The upper of two flat centre plates ties six arm roots together in a heavy-lift drone. Datum: plate centre, first arm along +x, the arms repeating every 60°.

- Arm roots lie against the underside. Each has M4 screws 141 and 164 mm out, 18 mm either side of the arm's axis, and an M5 bolt on the axis at 152.5 mm.
- Midway between arms, M3 screws enter spacers at 98 and 147 mm.
- Four M8 leg screws pass at x ±111.7, y ±62 mm.
- At full thrust an arm root pushes the plate inward with 1.7 kN.
- Electronics below, within 50 mm of the centre, must stay reachable from above.
- Two receivers stand on top: 30 x 44 mm at (112, 0), and 42 mm across at (0, 122).
- A cover's inner walls stand 153 mm from the centre between arms and 171 mm at the arms.
- 50 a year.

The plate is loaded almost wholly in its own plane, so flat sheet does the job. Phenolic laminate, 3 mm thick, is routed to outline and drilled in the same set-up, without tooling.

The 1.7 kN spreads over four M4 screws, 425 N each. That bears on the holes with 425 / (4 x 3) = 35 MPa. The push is inward, away from the edge that lies 6 mm outside the outer screws.

The outline is a blunt six-pointed star, 170 mm from the centre at the arms and 152 mm between them, which keeps it inside the cover. A hexagonal opening, 90 mm to its corners before they are rounded by 15 mm, gives access to the electronics. It leaves 18 mm of plate to the nearest spacer hole, and solid plate under both receivers. Screw holes have normal clearance: 3.4, 4.5, 5.5 and 9 mm.

CAD program (CadQuery, mm):

```python
"""Top plate."""

import math
import cadquery as cq

ARMS = range(6)
ARM_STEP = 60
ARM_Z = 560
CLEAR = {2.5: 2.9, 3: 3.4, 4: 4.5, 5: 5.5, 8: 9}
PLATE_T, PLATE_GAP = 3, 42
FLOOR_Z = ARM_Z - PLATE_GAP / 2 - PLATE_T
PLATE_CORNER, PLATE_SIDE, PLATE_FLAT = 170, 152, 29
WELL_R, WELL_ROUND = 90, 15
STANDOFF_R = 98
POST_R = 147
SOCKET_R = 134
SOCKET_SCREWS = [(x, y) for x in (7, 30) for y in (-18, 18)]
SOCKET_BOLT = 18.5
TRACK, LEG_Y, SPLAY = 560, 62, 18
FOAM_D = 36
SKID_Z = FOAM_D / 2
LEG_TOP_X = TRACK / 2 - (FLOOR_Z - SKID_Z) * math.tan(math.radians(SPLAY))


def turned(point, angle):
    x, y = point
    c, s = math.cos(math.radians(angle)), math.sin(math.radians(angle))
    return (x * c - y * s, x * s + y * c)


def round_the_arms(spots, turn=0):
    return [turned(p, ARM_STEP * k + turn) for k in ARMS for p in spots]


def star_outline(corner, corner_flat, side, side_flat):
    """Six corner flats toward the arms, and six sides drawn in between them."""
    sector = [(corner, -corner_flat), (corner, corner_flat), *(turned((side, y), ARM_STEP / 2) for y in (-side_flat, side_flat))]
    return round_the_arms(sector)


LEG_HOLES = [(s * LEG_TOP_X, s * y) for s in (1, -1) for y in (-LEG_Y, LEG_Y)]
PLATE_HOLES = {3: round_the_arms([(STANDOFF_R, 0), (POST_R, 0)], ARM_STEP / 2), 4: round_the_arms([(SOCKET_R + x, y) for x, y in SOCKET_SCREWS]),
               5: round_the_arms([(SOCKET_R + SOCKET_BOLT, 0)]), 8: LEG_HOLES}


def centre_plate():
    plate = (
        cq.Workplane("XY")
        .polyline(star_outline(PLATE_CORNER, PLATE_FLAT, PLATE_SIDE, PLATE_FLAT))
        .close()
        .extrude(PLATE_T)
        .edges("|Z")
        .fillet(6)
    )
    for d, spots in PLATE_HOLES.items():
        holes = cq.Workplane("XY").pushPoints(spots).circle(CLEAR[d] / 2).extrude(PLATE_T)
        plate = plate.cut(holes)
    return plate


well = (
    cq.Workplane("XY")
    .polygon(len(ARMS), 2 * WELL_R)
    .extrude(PLATE_T)
    .edges("|Z")
    .fillet(WELL_ROUND)
)

result = centre_plate().cut(well)
```
